- One of four short columns between a mobile robot's base and the rack on top.
- Below: a 40 mm wide bar, its top face at height 0. Above: a 40 mm wide cross beam, its underside at 56 mm. Each is held by one M8 screw on the column's axis, which reaches 20 mm into it.
- An angle bracket, 38 mm high and 36 wide, braces the column to the lower bar. It needs an M8 fixing 20 mm up on one side face.
- Columns stand 630 mm apart both ways.
- Load: 250 N of rack and bins each. A 200 N shove 1 m higher adds 160 N and 50 N sideways. The short knock of a full bin, 1500 N along the sloping upper deck on a stop bar 0.94 m above the columns' feet, adds 1200 N to each front column, lifts each rear one by 1130 N, and pushes each 375 N sideways.
- Four per robot, 200 a year; indoors, in sight.

A length of 40 mm aluminium profile with 8 mm grooves does all of this with two saw cuts. Its core hole is 6.8 mm, the tapping size for M8, so both ends are tapped without drilling. The thread is 22 mm deep: the screw's 20 mm fit with 2 mm to spare, and 12 mm of the core stay untapped between the two threads.

The groove takes a slot nut for the angle bracket at any height, so no cross hole is needed.

The load is small for this section, even in the bin's knock, which is the worst case. 375 N over 56 mm is 21 N·m, and the pressure is 250 + 1200 = 1450 N: together some 6 MPa. At the rear, 1130 - 250 = 880 N lift the column, and 21 N·m over half its width ask another 1050 N, so the screw must clamp with 1.9 kN. An M8 screw gives about 6 kN at only 10 N·m. What counts is a square, full-width foot that can't rock, and 40 mm matches the bars above and below. It is anodised after machining.

The part in build123d (millimetres):

```python
"""Leg."""

from build123d import *

THICK = 4
PROFILE, PROFILE_R, SLOT_W = 40, 3, 8.2
LIP, SLOT_DEPTH, SLOT_ROOM, SLOT_FLOOR, CORE_D, PROFILE_WALL = 4.5, 12.2, 20, 12, 6.8, 2.5
LEG_L = 56
LEG_THREAD = 22
SIDES = (-1, 1)


def holes(plane, d, spots, depth=THICK):
    """Plugs to cut holes with, reaching depth to both sides of the plane."""
    with BuildPart() as plugs:
        with BuildSketch(plane):
            with Locations(*spots):
                Circle(d / 2)
        extrude(amount=depth, both=True)
    return plugs.part


def slot_outline(closed=False):
    """A slot 8 groove that opens toward +x, about the middle of a 40 mm cell; a closed one lies behind a smooth face."""
    face, floor = PROFILE / 2, PROFILE / 2 - SLOT_DEPTH
    half = [(floor, SLOT_FLOOR / 2), (floor + (SLOT_ROOM - SLOT_FLOOR) / 2, SLOT_ROOM / 2)]
    half += [(face - PROFILE_WALL, SLOT_ROOM / 2)] if closed else [(face - LIP, SLOT_ROOM / 2), (face - LIP, SLOT_W / 2),
        (face + 1, SLOT_W / 2)]
    return [(x, -y) for x, y in half] + half[::-1]


def profile_section(height=PROFILE):
    """40 x 40 with four grooves, or 40 x 80 with its +x face smooth."""
    cell, void = (height - PROFILE) / 2, 6
    with BuildSketch() as section:
        RectangleRounded(PROFILE, height, PROFILE_R)
        for y in {-cell, cell}:
            with Locations((0, y)):
                Circle(CORE_D / 2, mode=Mode.SUBTRACT)
                Polygon(*slot_outline(closed=cell > 0), align=None, mode=Mode.SUBTRACT)
                Polygon(*slot_outline(), rotation=180, align=None, mode=Mode.SUBTRACT)
        for way in SIDES:
            with Locations((0, way * cell)):
                Polygon(*slot_outline(), rotation=way * 90, align=None, mode=Mode.SUBTRACT)
        with GridLocations(PROFILE - void - 4, height - void - 4, 2, 2):
            RectangleRounded(void, void, 1, mode=Mode.SUBTRACT)
        if cell:
            x, y = PROFILE / 2 - PROFILE_WALL, SLOT_ROOM / 2 - PROFILE_WALL
            half = [(SLOT_FLOOR / 2, -SLOT_DEPTH), (SLOT_FLOOR / 2 + SLOT_DEPTH - y, -y), (x, -y), (x, y),
                (SLOT_FLOOR / 2 + SLOT_DEPTH - y, y), (SLOT_FLOOR / 2, SLOT_DEPTH)]
            Polygon(*half, *[(-a, -b) for a, b in half], align=None, mode=Mode.SUBTRACT)
    return section.sketch


with BuildPart() as leg:
    extrude(profile_section(), amount=LEG_L)
    for z in (0, LEG_L):
        add(holes(Plane.XY.offset(z), 8, [(0, 0)], LEG_THREAD), mode=Mode.SUBTRACT)

result = leg.part
```
